Output gear of a worm gearmotor in a tracked robot. Each robot has four such motors, two driving tracks and two driving swing arms, so 80 gears a year.

- Datum: the motor's mounting face, along its shaft, in mm.
- Shaft: 8 mm, with a 3 × 3 key 14 long, centred at 10.25 and standing 1.2 above the shaft.
- Free length: from 3 (mounting plate) to 17.5 (a bearing on the shaft's end).
- Driven gears: module 1, 30 teeth, 20° pressure angle, 6 wide, on 30 mm centres, ratio 1:1. On track drives their teeth lie from 11 to 17, on arm drives from 3.5 to 9.5.
- Torque: up to 6 N m on the arm drives, where a clutch then slips.
- Some run greased, others on a dry film.
- It must not creep along the shaft.

The two tooth positions are mirror images about the key's middle. One gear therefore serves all four motors if its teeth sit at one end: 6 mm of teeth and a 7.5 mm hub make 13.5 mm, from 3.5 to 17. Turned end for end, the teeth move from one position to the other, with 0.5 mm free at both ends.

At 6 N m the teeth carry 6/0.015 = 400 N. The root sees 400/(6 × 0.36) = 185 MPa. The flanks see about 190 × 2.5 × √(2 × 400/(6 × 30)) = 1,000 MPa, which calls for hardened steel. I use C45, turned, broached and hobbed on its bore. The teeth are then hardened and the bore is ground.

The key carries the torque on 8.4 mm of its length, as the set screw's hole takes 2.6 mm of the keyway: 1,500 N/(1.2 × 8.4) = 149 MPa. An M4 set screw through the 18 mm hub presses on the key and keeps the gear in place.

The model, in build123d:

```python
"""Gear. The motor's pinion. A key carries the torque; the set screw on it keeps the gear in its place.
Z starts at the hub's free end: 3.5 from the motor's mounting face on track drives, and 17 from it on arm drives, where Z runs back toward the motor."""

from math import acos, cos, degrees, pi, radians, sin, sqrt
from build123d import *

LEAD_IN = 0.3
GEAR_HUB_L = 7.5
GEAR_W = 6
SHAFT_D = 8
KEY = 3
KEYWAY_DEPTH = 1.4
MODULE = 1
GEAR_TEETH = 30
BACKLASH = 0.1
GEAR_HUB_D = 18
GEAR_CENTRES, GEAR_TIP_D = MODULE * GEAR_TEETH, MODULE * (GEAR_TEETH + 2)
GEAR_L = GEAR_HUB_L + GEAR_W
FROM_TOP = (Align.CENTER, Align.CENTER, Align.MAX)


def polar(radius, angle, centre=(0, 0)):
    return (centre[0] + radius * cos(radians(angle)), centre[1] + radius * sin(radians(angle)))


def facing(normal, points):
    """Places on a face, each with Z along the face's outward normal."""
    return [Plane(point, z_dir=normal).location for point in points]


def holes(places, diameter, depth):
    with Locations(*places):
        Cylinder(diameter / 2, depth, align=FROM_TOP, mode=Mode.SUBTRACT)


def half_section(points):
    """Half a turned section from (radius, height) points."""
    with BuildSketch(Plane.XZ) as sketch:
        with BuildLine():
            Polyline(*points, close=True)
        make_face()
    return sketch.sketch


def stepped(steps, lead_in=LEAD_IN, inside=False):
    """(radius, station) points along lands (diameter, from, to), with a lead-in on the outer corner of each step."""
    points = [(d / 2, z) for d, *ends in steps for z in ends]
    way, out = -1 if inside else 1, []
    for k, (r, z) in enumerate(points):
        start = k % 2 == 0
        neighbour = k - 1 if start else k + 1
        rise = way * (r - points[neighbour][0]) if 0 <= neighbour < len(points) else 1
        if rise < 1.5 * lead_in or not lead_in:
            out.append((r, z))
        else:
            edge = [(r - way * lead_in, z), (r, z + (lead_in if start else -lead_in))]
            out += edge if start else edge[::-1]
    return out


def turned(outside, inside=(), lead_in=LEAD_IN):
    bore = stepped(inside, lead_in, inside=True) if inside else [(0, outside[0][1]), (0, outside[-1][2])]
    return half_section(stepped(outside, lead_in) + bore[::-1])


def gear_outline():
    pitch_r, tip_r = GEAR_CENTRES / 2, GEAR_TIP_D / 2
    base_r, root_r = pitch_r * cos(radians(20)), pitch_r - 1.25 * MODULE
    involute = lambda r: sqrt((r / base_r) ** 2 - 1) - acos(base_r / r)
    half = lambda r: degrees((pi * MODULE / 2 - BACKLASH) / (2 * pitch_r) + involute(pitch_r) - involute(r))
    flank = [base_r + (tip_r - base_r) * share for share in (0, 0.4, 1)]
    step = 360 / GEAR_TEETH
    with BuildSketch() as sketch:
        with BuildLine():
            for k in range(GEAR_TEETH):
                at = k * step
                for s in (-1, 1):
                    Line(polar(root_r, at + s * half(base_r)), polar(base_r, at + s * half(base_r)))
                    ThreePointArc(*[polar(r, at + s * half(r)) for r in flank])
                Line(polar(tip_r, at - half(tip_r)), polar(tip_r, at + half(tip_r)))
                Line(polar(root_r, at + half(base_r)), polar(root_r, at + step - half(base_r)))
        make_face()
    return sketch.sketch


GEAR_OUTSIDE = [(GEAR_HUB_D, 0, GEAR_HUB_L), (GEAR_TIP_D, GEAR_HUB_L, GEAR_L)]
GEAR_INSIDE = [(SHAFT_D, 0, GEAR_L)]
GEAR_SET_HOLE = facing((1, 0, 0), [(GEAR_HUB_D / 2, 0, GEAR_HUB_L / 2)])


def tooth_gaps(start):
    with BuildSketch(Plane.XY.offset(start)) as sketch:
        Circle(GEAR_TIP_D / 2 + MODULE)
        add(gear_outline(), mode=Mode.SUBTRACT)
    return sketch.sketch


def keyway(bore, start, end, width=KEY, depth=KEYWAY_DEPTH):
    with Locations((0, 0, start)):
        Box(bore / 2 + depth, width, end - start, align=(Align.MIN, Align.CENTER, Align.MIN), mode=Mode.SUBTRACT)


with BuildPart() as part:
    revolve(turned(GEAR_OUTSIDE, GEAR_INSIDE), Axis.Z)
    extrude(tooth_gaps(GEAR_HUB_L), GEAR_W, mode=Mode.SUBTRACT)
    keyway(SHAFT_D, 0, GEAR_L)
    holes(GEAR_SET_HOLE, 4, GEAR_HUB_D / 2)

result = part.part
```
